In a microtome that cuts sections a few microns thick at −30 °C, a stainless M10 × 1.5 spindle pushes the specimen cylinder forward through a feed nut, and this second nut takes up the thread's play. A spring presses the two nuts apart with 25 N, and their drag must also keep the spindle from turning back while the feed lever returns. Both sit in the cylinder: measured forward from the feed nut's front face, the spring, 16 mm across, fills the first 13 mm, the bore is 17.8 mm wide and ends at 25 mm, and a 3 mm pin at 18 mm reaches in through the wall to 6.7 mm from the axis, to stop the part turning but not sliding; yearly need, 400.

To take up play, the nut must slide freely along the cylinder yet never turn in it. A slot 3.1 mm wide runs the nut's full length and straddles the 3 mm pin, so the spring can always push the nut against its thread flank. The slot's floor is 6.6 mm from the axis. That clears the pin's end by 0.1 mm and leaves 1.6 mm of metal over the thread.

The nut is turned, tapped and slotted from phosphor bronze, which slides on a stainless spindle without seizing. It is 17.5 mm across, 0.15 mm clear of the bore all round, and seats the 16 mm spring all round except at the slot. Its 10 mm length fills the space after the spring except for 2 mm of free movement. It holds 10 / 1.5 = 6.7 turns of thread, so the spring's 25 N presses only lightly on the flanks and wears them little.

CAD program (OpenSCAD, mm):

```openscad
// Counter nut. Its spring holds the feed nut on the driving flank with 25 N; the two threads' drag keeps the spindle still.
// z runs rearward along the spindle's axis; the feed nut's front face lies at z = 88, so this nut fills 13 to 23 mm forward of it.

$fn = 96;

COUNTER_NUT_X = [65, 75];

diameter = 17.5;
bore = 10;
edge = 0.4;
slot_width = 3.1;
slot_floor = 6.6;  // from the axis
eps = 0.01;

// A turned ring along z, with its outer ends chamfered.
module ring(d, span, bore, edge) {
    r = d / 2;
    rotate_extrude()
        polygon([
            [bore / 2, span[0]],
            [r - edge, span[0]],
            [r, span[0] + edge],
            [r, span[1] - edge],
            [r - edge, span[1]],
            [bore / 2, span[1]]
        ]);
}

difference() {
    ring(diameter, COUNTER_NUT_X, bore, edge);
    translate([-slot_width / 2, slot_floor, COUNTER_NUT_X[0] - eps])
        cube([slot_width, 9 - slot_floor, COUNTER_NUT_X[1] - COUNTER_NUT_X[0] + 2 * eps]);
}
```
